- Hood for two range sensors that watch the floor and the space ahead of a robot or, on its back, behind it. Two to a robot, 100 a year.
- Datum: z out from an upright mounting surface, y up from the hood's top, x across.
- One sensor looks 42° from the plumb line, the other 66°. Each sees 30° to every side of that.
- Sensor: lugs 33 x 7, 2.2 mm screws 26 apart that enter 4.5 mm, case 20 x 14; its plug, 10 x 5, stands 9 mm out behind.
- Surface: 3.2 mm holes at (±36, -8.5), with 2.9 mm screws entering up to 8 mm from behind. The lead comes through at (23, -9).
- Room: one place is 0.5 mm under a shelf. The other is a lid 90 wide, with screw heads 26 mm below the hood's top.
- No load but wiping and knocks.

Two sensors at different angles, with plugs behind them, ask for a shape that is awkward to fold and too few to mould. I print it in PETG.

The hood is 84 mm wide, 17.5 high and 25 deep, so it fits both places. Each half ends in its own slope, at 42° and 66°, and the sensors sit side by side at x = ±17, with 1 mm between their lugs.

Behind each slope is a 5 mm wall with pilots for the sensor's screws. The space behind is open below, and so is the plug's way through each wall, so the lead can fork to both and each sensor goes on with its plug already in. It has to: once a sensor is on, the roof leaves its plug only 2 mm to draw back on the 42° side and 3.6 mm on the other. The two mounting screws enter pilots 10 mm deep, in solid ends outside that space.

It is printed standing on its top. The slopes then lean inward as they rise and need no support. The backs of their walls overhang the space, by 48° and 24° from the upright. The first is just past the usual 45°, but PETG bears that in thin layers, and a little roughness there does no harm. The roof is 1.6 mm thick.

The part in FreeCAD (millimetres):

```python
"""Ranger mount. A hood on z = 0, its top on y = 0, open below for the plugs; each half slopes for its ranger."""

import FreeCAD as App
import Part
from FreeCAD import Vector

SMALL_PILOT = 2.3
STRAP_SCREW = 36
RANGER_X = 17
RANGER_SEATS = [(42, -11.5, 18), (66, -9, 22)]  # tilt from the plumb line; the seat's middle from the mount's top and from its back
RANGER_MOUNT, RANGER_ROOF, RANGER_ROOM, RANGER_PILOT = (84, 17.5, 25), 1.6, (54, 6), 10
RANGER_SCREW_Y = -8.5
SENSOR_SCREW = 13
SENSOR_PILOT = 1.9
SENSOR_PLUG = (10, 5, 9)
MOUNT_WALL = 5
SIDES = (1, -1)  # signs of x; the first sensor, at 42°, sits at -x


def rod(diameter, start, end):
    return Part.makeCylinder(diameter / 2, end - start, Vector(0, 0, start))


def block(xs, ys, zs):
    return Part.makeBox(xs[1] - xs[0], ys[1] - ys[0], zs[1] - zs[0], Vector(xs[0], ys[0], zs[0]))


def drill(piece, places, *hole):
    """Takes a hole out of the piece at each place."""
    return piece.cut([tool.transformed(place.toMatrix()) for place in places for tool in hole])


RANGER_SCREWS = [App.Placement(Vector(s * STRAP_SCREW, RANGER_SCREW_Y, 0), App.Rotation()) for s in SIDES]
RANGER_FACES = [
    App.Placement(Vector(-s * RANGER_X, y, z), App.Rotation(Vector(1, 0, 0), 90 - tilt))
    for s, (tilt, y, z) in zip(SIDES, RANGER_SEATS)
]  # z along the beam
SENSOR_SCREWS = [Vector(s * SENSOR_SCREW, 0, 0) for s in SIDES]


def behind(face, depth=0):
    """All the space that lies deeper than depth behind a ranger's face."""
    return block((-100, 100), (-100, 100), (-100, -depth)).transformed(face.toMatrix())


def sensor_seat(below=0):
    """The way for a sensor's plug, and the pilots for its two screws."""
    wide, high, long = SENSOR_PLUG
    way = block((-wide / 2 - 0.5, wide / 2 + 0.5), (-high / 2 - 0.5 - below, high / 2 + 0.5), (-long, 0))
    return [way] + [rod(SENSOR_PILOT, -MOUNT_WALL - 1, 0).translated(p) for p in SENSOR_SCREWS]


wide, high, deep = RANGER_MOUNT
halves = []
for side, face in zip(SIDES, RANGER_FACES):
    half = block(sorted((0, -side * wide / 2)), (-high, 0), (0, deep)).common(behind(face))
    room_xs, room_ys = sorted((0, -side * RANGER_ROOM[0] / 2)), (-high, -RANGER_ROOF)
    half = half.cut(block(room_xs, room_ys, (0, deep)).common(behind(face, MOUNT_WALL)))
    half = half.cut(block(room_xs, room_ys, (0, RANGER_ROOM[1])))
    halves.append(half)
mount = halves[0].fuse(halves[1]).removeSplitter()
mount = drill(mount, RANGER_FACES, *sensor_seat(below=high))
mount = drill(mount, RANGER_SCREWS, rod(SMALL_PILOT, 0, RANGER_PILOT))

result = mount.removeSplitter()
Part.show(result)
```
